Stacked 69 mm deep, these sheets form both the magnetic core and the outer body of an eight-pole servo motor that turns at up to 2,000 rpm. All sizes are from the shaft's axis. The rotor is 110 mm across and needs a gap of 0.7 mm. End brackets meet the stack in an octagon 172 mm across flats, with 5 mm corner radii. Eight steel bars of 11.1 mm pass through on a 171 mm circle, one at each corner. The winding has 36 coils, each with its two sides in different slots and two sides to a slot; a slot holds 24 turns of two 1.06 mm wires, with paper and a wedge, fed in by hand from the bore. The works needs 552,000 sheets a year.

Eight poles at 2,000 rpm mean 133 Hz in the iron, which 0.5 mm M400-50A sheet suits. At this number the sheet comes from a progressive die, with the bar holes as pilots.

The bore is 111.4 mm. The 36 slots widen from 4.4 to 7.6 mm, so the teeth between them keep a width of 5.5 mm and carry the flux evenly. A slot has about 109 mm² for 24 x 1.76 = 42 mm² of copper, which leaves room for paper, wedge and hand winding. The mouth is 2.6 mm wide, so the wires pass one after another.

The slots end at radius 75. That leaves a yoke of 11 mm at the flats and 4.8 mm beside the bar holes, where the steel bars help to carry the flux. The 11.2 mm holes keep 1.4 mm of sheet to the outside.

The part in build123d (millimetres):

```python
"""Stator lamination."""

import math
from build123d import *

BODY_AF = 172
BODY_R = 5
BOLT_PCD = 171
BOLT_ANGLES = [22.5 + 90 * k for k in range(4)]
CAP_SCREW_ANGLES = [a + 45 for a in BOLT_ANGLES]
CORNER_ANGLES = sorted(BOLT_ANGLES + CAP_SCREW_ANGLES)
SHEET = 0.5
BORE_D = 111.4
SLOTS = 36
SLOT_MOUTH = 2.6
SLOT_NECK = 56.8  # from the axis to the slot's shoulders
SLOT_FLOOR = 75
SLOT_NECK_W = 4.4
SLOT_FLOOR_W = 7.6
SLOT_R = 0.8
BAR_HOLE = 11.2


def polar(radius, angle):
    return radius * math.cos(math.radians(angle)), radius * math.sin(math.radians(angle))


def circle_of(diameter, angles):
    return [polar(diameter / 2, a) for a in angles]


def octagon(across_flats, corner):
    with BuildSketch(mode=Mode.PRIVATE) as outline:
        RegularPolygon(across_flats / 2, 8, major_radius=False, rotation=22.5)
        fillet(outline.vertices(), corner)
    return outline.sketch


def slot_half(x):
    """Half the slot's width at x from the axis; the teeth between are parallel."""
    return (SLOT_NECK_W + (SLOT_FLOOR_W - SLOT_NECK_W) * (x - SLOT_NECK) / (SLOT_FLOOR - SLOT_NECK)) / 2


def slot_shape(start, inset):
    """The slot from start to its floor, drawn in by inset."""
    floor = SLOT_FLOOR - inset
    with BuildSketch(mode=Mode.PRIVATE) as slot:
        Polygon((start, inset - slot_half(start)), (floor, inset - slot_half(floor)), (floor, slot_half(floor) - inset), (start, slot_half(start) - inset), align=None)
        fillet(slot.vertices().group_by(Axis.X)[-1], SLOT_R - inset)
    return slot.sketch


with BuildPart() as lamination:
    with BuildSketch():
        add(octagon(BODY_AF, BODY_R))
        Circle(BORE_D / 2, mode=Mode.SUBTRACT)
        with PolarLocations(0, SLOTS):
            add(slot_shape(SLOT_NECK, 0), mode=Mode.SUBTRACT)
        with PolarLocations(BORE_D / 2, SLOTS):
            Rectangle(2 * SLOT_MOUTH, SLOT_MOUTH, mode=Mode.SUBTRACT)
        with Locations(*circle_of(BOLT_PCD, CORNER_ANGLES)):
            Circle(BAR_HOLE / 2, mode=Mode.SUBTRACT)
    extrude(amount=SHEET)

result = lamination.part
```
